The stand of a laboratory homogenizer needs a middle piece that joins its two legs and carries the upright post. Take the post's axis as origin and the bench as z = 0.

- Legs: 15 mm square bars lying fore and aft on the bench, inner faces at x = ±105 mm. Two M6 screws come through each at y = ±15, z = 7.5, and reach 11.5 mm past that face.
- Post: a 12 mm rod with a square shoulder and an M10 x 1.5 foot 14 mm long. The foot must not touch the bench, and it is tightened from below.

Someone leaning on the drive puts up to 6.4 N·m of bending on the post. The stand is carried about, so keep this piece under 0.8 kg. It gets wiped with water and ethanol. We need 3,000 a year.

Mass decides the material. A 210 x 50 x 15 mm plate weighs about 0.42 kg in aluminium and 1.2 kg in steel, so I use 6061-T6. It is a stock flat bar, sawn, with its ends milled square because they set the legs parallel. Then it is drilled, tapped and anodised.

The 15 mm thickness comes from the threads. It keeps the post's 14 mm foot 1 mm off the bench, and leaves 4.5 mm of metal above and below each M6 hole in the ends. Those holes are 14 mm deep for 11.5 mm of screw. The width of 50 mm leaves 7 mm outside them.

The M10 hole goes right through, so a key can reach the post's foot from below. Strength is no issue: across that hole the section modulus is 40 x 15² / 6 = 1,500 mm³, so 6.4 N·m of sideways bending gives about 4 MPa.

CAD program (OpenSCAD, mm):

```openscad
// Cross plate.

$fn = 96;

BAR = 15;
PLATE_L = 210;
PLATE_W = 50;
BOLT_D = 6;
BOLT_PITCH = 30;
BOLT_DEPTH = 14;
POST_M = 10;

eps = 0.01;

module plate() {
    difference() {
        translate([-PLATE_L / 2, -PLATE_W / 2, 0])
            cube([PLATE_L, PLATE_W, BAR]);

        translate([0, 0, -eps])
            cylinder(h = BAR + 2 * eps, d = POST_M);

        for (side = [-1, 1], y = [-BOLT_PITCH / 2, BOLT_PITCH / 2])
            translate([side * PLATE_L / 2, y, BAR / 2])
                rotate([0, -side * 90, 0])
                    translate([0, 0, -eps])
                        cylinder(h = BOLT_DEPTH + eps, d = BOLT_D);
    }
}

plate();
```
